A welding table's faceplate must run true on the hub beneath it, and its centre hole needs a floor.

Heights are from the hub's top face, on the common axis:
- The hub has a Ø100 H7 bore, 19 mm deep below that face.
- The faceplate lies on the hub. Its underside has a recess Ø184, up to 21 mm, and above that a Ø100 H7 bore to the top at 40 mm.
- The upper 10 mm of that bore must stay free for fixtures' centring spigots.
- Insulating strips lie on the hub outside radius 53.5.
- Fixtures of up to 500 kg come down by crane and may land on the plug.
- The faceplate lifts off for service; the plug stays in the hub.

One per table, 100 a year.

Both bores are Ø100, but the plug must stay in one and let go of the other. So I turn two diameters: 100.09 below, 16 long, pressed into the hub, and 99.95 above, which slides in the faceplate. A collar Ø106 × 4 between them stops the pressing at the right height and clears the strips by half a millimetre.

The top ends at 30 mm, which leaves the fixtures their 10. From 21 to 30 it guides the faceplate, with a 1 mm chamfer to find the bore.

Dropped spigots land on the top, so that stays 14 mm thick, and I use C45 rather than mild steel. Below it the plug is hollowed to Ø80, which saves about 1.3 kg and leaves a 10 mm wall behind the press fit. Two set-ups on a lathe make it.

The model, in build123d:

```python
"""Centring plug."""

from build123d import *

PILOT_PLAY = 0.05
UP, DOWN = (Align.CENTER, Align.CENTER, Align.MIN), (Align.CENTER, Align.CENTER, Align.MAX)
FACEPLATE_T = 40
FACEPLATE_EDGE = 1
CENTRE_D, CENTRE_DEEP = 100, 10
PLUG_COLLAR_D, PLUG_COLLAR_T, PLUG_SEAT_L, PLUG_HOLLOW_D, PLUG_ROOF, PLUG_TIGHT = 106, 4, 16, 80, 14, 0.09
PLUG_H = FACEPLATE_T - CENTRE_DEEP


def drill(spots, d, top, depth):
    """Plain holes, down from a height."""
    with Locations(*[(x, y, top) for x, y in spots]):
        Cylinder(d / 2, depth, align=DOWN, mode=Mode.SUBTRACT)


def rims(part, d, z):
    """The round edge of that diameter at that height."""
    return [e for e in part.edges().filter_by(GeomType.CIRCLE) if abs(e.radius - d / 2) < 0.001 and abs(e.arc_center.Z - z) < 0.001]


seat_d, pilot_d = CENTRE_D + PLUG_TIGHT, CENTRE_D - PILOT_PLAY
with BuildPart() as plug:
    Cylinder(seat_d / 2, PLUG_SEAT_L, align=DOWN)
    Cylinder(PLUG_COLLAR_D / 2, PLUG_COLLAR_T, align=UP)
    Cylinder(pilot_d / 2, PLUG_H, align=UP)
    chamfer(rims(plug, seat_d, -PLUG_SEAT_L) + rims(plug, pilot_d, PLUG_H), FACEPLATE_EDGE)
    drill([(0, 0)], PLUG_HOLLOW_D, PLUG_H - PLUG_ROOF, PLUG_H + PLUG_SEAT_L)

result = plug.part
```
